A 13.7 kg drone battery is lowered by hand between two side beams, and this part must steer one end of it and then carry half its weight, which a 3 g landing raises to 200 N. Measured from the beam's inner face at its mid-height, the battery's end stands 36.5 mm away, with a groove 50.5 wide and 6 deep that is open at the bottom and closed 42 mm up; the beam offers two M5 threads, 8 mm to either side of the groove's centre. Flexible leads up to 10 mm thick run along the beam above and below mid-height, the craft works in rain and dust, and 240 are needed a year.

The battery slides on this part at every change, so I want low friction and no corrosion: acetal, milled from block, since 240 a year don't pay for a mould.

Seen along the craft it is a tee. The stem is only 16 high, which leaves room for the leads above and below it. The face is 80 tall and 50 wide and runs in the groove with 0.25 mm of play at each side and at the bottom.

At the top the face narrows by 7 mm a side and by 3 mm in depth, over 12 mm, so that a battery lowered a little off line finds its way. The groove's closed end then rests on the top edge. About 36 × 2.75 mm is left in contact, so 200 N press with 2 MPa.

Two M5 screws sit in deep counterbores that leave 20 mm of grip, with their heads well below the sliding face.

CAD program (build123d, mm):

```python
"""Battery guide."""

from typing import NamedTuple
from build123d import *

PITCH = {3: 0.5, 4: 0.7, 5: 0.8, 6: 1, 8: 1.25}
CLEAR = {3: 3.4, 4: 4.5, 5: 5.5, 6: 6.6, 8: 8.5}
BIG_CUTTER_R = 9.5
FRAME_HALF_W = 194
BEAM_T = 24
PACK_L = 267
PACK_GROOVE = 6
GUIDE_W = 50
GUIDE_T, GUIDE_STEM, GUIDE_PLAY, GUIDE_SCREW_Y, GUIDE_GRIP = 10, 16, 0.25, 8, 20
GUIDE_SPAN, GUIDE_TAPER = (-38, 42), (7, 3, 12)  # its ends, from the frame's middle; its lead-in along and across the craft
PLUS_X = (1, 0, 0)
MINUS_X = (-1, 0, 0)
BEAM_INSIDE = FRAME_HALF_W - BEAM_T
GUIDE_REACH = BEAM_INSIDE - PACK_L / 2 + PACK_GROOVE - GUIDE_PLAY


class Bore(NamedTuple):
    """A drilled hole. thread: how deep it is tapped; head: its counterbore's diameter and depth; sink: its countersink's diameter."""
    at: tuple
    along: tuple
    d: float
    depth: float
    through: bool = True
    thread: float = 0
    head: tuple = None
    sink: float = 0
    reamed: bool = False


def drills(bores):
    """The room that those holes take."""
    solids = []
    for b in bores:
        mouth = Plane(b.at, z_dir=b.along)
        if b.thread and not b.through:
            solids.append(Solid.make_cylinder((b.d - PITCH[b.d]) / 2, b.depth, mouth))
        solids.append(Solid.make_cylinder(b.d / 2, b.thread or b.depth, mouth))
        if not (b.through or b.thread or b.reamed):
            solids.append(Solid.make_cone(b.d / 2, 0, 0.3 * b.d, mouth.offset(b.depth)))
        if b.head:
            solids.append(Solid.make_cylinder(b.head[0] / 2, b.head[1], mouth))
        if b.sink:
            solids.append(Solid.make_cone(b.sink / 2, b.d / 2, (b.sink - b.d) / 2, mouth))
    return solids


def corners_near(sketch, *points):
    return [sketch.vertices().sort_by_distance((*p, 0))[0] for p in points]


GUIDE_BORES = [Bore((GUIDE_REACH, 0, s * GUIDE_SCREW_Y), MINUS_X, CLEAR[5], GUIDE_REACH, head=(9.5, GUIDE_REACH - GUIDE_GRIP)) for s in (1, -1)]


def guide_tee():
    """A guide, seen along the craft: x out from the side beam, y up."""
    back, (low, high), (_, across, rise) = GUIDE_REACH - GUIDE_T, GUIDE_SPAN, GUIDE_TAPER
    with BuildSketch() as tee:
        Rectangle(back, GUIDE_STEM, align=(Align.MIN, Align.CENTER))
        Polygon((back, low), (GUIDE_REACH - 1, low), (GUIDE_REACH, low + 1), (GUIDE_REACH, high - rise), (GUIDE_REACH - across, high), (back, high), align=None)
        fillet(corners_near(tee, (back, GUIDE_STEM / 2), (back, -GUIDE_STEM / 2)), BIG_CUTTER_R)
    return tee.sketch


def guide_face(width):
    """A guide, seen from the pack: x up, y along the craft."""
    (low, high), (along, _, rise) = GUIDE_SPAN, GUIDE_TAPER
    half = [(low, width / 2), (high - rise, width / 2), (high, width / 2 - along)]
    with BuildSketch() as face:
        Polygon(*((x, -y) for x, y in half), *reversed(half), align=None)
    return face.sketch


width = GUIDE_W

with BuildPart() as guide:
    extrude(guide_tee(), width / 2, both=True)
    extrude(Plane.YZ * guide_face(width), GUIDE_REACH, PLUS_X, mode=Mode.INTERSECT)
    add(drills(GUIDE_BORES), mode=Mode.SUBTRACT)

result = guide.part
```
